See-through service door for the left side of a guarded station. Datum: lower front corner of the opening, u to the rear, v up, in mm.

- Opening: 550 x 780, in a frame 50 deep. The door's outside is flush with the frame.
- Hinges, rear edge: M4 at u 531.5, v 18, 48, 423, 453, 695 and 725. The hinge pins lie at u 547.5.
- Latch magnet: M4 at u 16, v 415 and 465. Knob: M4 at (45, 340).
- Every screw runs in a rubber-cased sleeve, 9 across.
- Stops stand behind both free corners.
- At least 16,000 mm² of air openings low down. Machinery moves 220 behind the door; ISO 13857 applies.
- Pushed with 150 N, no edge may pass the frame's inner side.

Ten a year.

The door is one flat sheet, so a laser cuts outline and holes from 5 mm extruded acrylic with no tooling. It measures 542.5 x 775 mm and weighs 2.4 kg. The gap is 2.5 mm at top, bottom and front, and 5 mm at the rear, where the hinge pins lie in its middle.

Screw holes are 9 mm for the sleeves. No screw bears on the acrylic, which would crack round a tight thread and needs room to grow.

Thirty round vents of 28 mm, in three rows at 48.5 mm pitch, open 18,500 mm² and leave webs of 20.5 mm. For round holes of this size the standard asks for 120 mm to moving parts; there are 220.

A 150 N push is the weak point. The frame covers 45 mm behind the pane, and I estimate that an edge gives about 41 mm. This has to be tested.

The part in build123d (millimetres):

```python
"""Door pane. x runs to the rear and y up; the opening's lower front corner (u 0, v 0) is at (-345, -120), and the door's outside lies on z = 0."""

from build123d import *

GRANITE_T = 100
ISOLATOR_H = 20
TUBE = 50
FRAME_D = 650
FRAME_Y = -70
BACK = FRAME_Y + FRAME_D / 2
DECK = -GRANITE_T - ISOLATOR_H
ROOF = 710
SIDE_L = FRAME_D - 2 * TUBE
PANE_T = 5
PANE_HOLE = 9
DOOR_GAP = 2.5
HINGE_REACH = 16
HINGE_PITCH = 30
HINGE_Y = BACK - TUBE - DOOR_GAP
HINGE_Z = (-87, 318, 590)
DOOR_W, DOOR_H = SIDE_L - 3 * DOOR_GAP, ROOF - TUBE - DECK - 2 * DOOR_GAP
VENT_D, VENT_PITCH, VENT_Y, VENT_Z = 28, 48.5, -73, -18
DOOR_KNOB, LATCH_Z, LATCH_PITCH, LATCH_Y = (-300, 220), 320, 50, -329
CUT = Mode.SUBTRACT


def pair(half):
    return -half, half


HINGE_SCREWS = [z + dz for z in HINGE_Z for dz in pair(HINGE_PITCH / 2)]
LATCH_SCREWS = [LATCH_Z + dz for dz in pair(LATCH_PITCH / 2)]


def pane(x0, x1, y0, y1, *holes, window=None):
    with BuildPart() as piece:
        with BuildSketch():
            with Locations((x0, y0)):
                RectangleRounded(x1 - x0, y1 - y0, 3, align=Align.MIN)
            for d, spots in holes:
                with Locations(*spots):
                    Circle(d / 2, mode=CUT)
            if window:
                with Locations(window[:2]):
                    RectangleRounded(*window[2:], 8, mode=CUT)
        extrude(amount=PANE_T)
    return piece.part


DOOR_HINGE_HOLES = [(HINGE_Y - HINGE_REACH, z) for z in HINGE_SCREWS]
DOOR_LATCH_HOLES = [(LATCH_Y, z) for z in LATCH_SCREWS]

vents = [(VENT_Y + VENT_PITCH * (i - 4.5), VENT_Z + VENT_PITCH * k) for i in range(10) for k in (-1, 0, 1)]
edge, sill = HINGE_Y - DOOR_GAP, DECK + DOOR_GAP

result = pane(edge - DOOR_W, edge, sill, sill + DOOR_H, (VENT_D, vents), (PANE_HOLE, DOOR_HINGE_HOLES + DOOR_LATCH_HOLES + [DOOR_KNOB]))
```
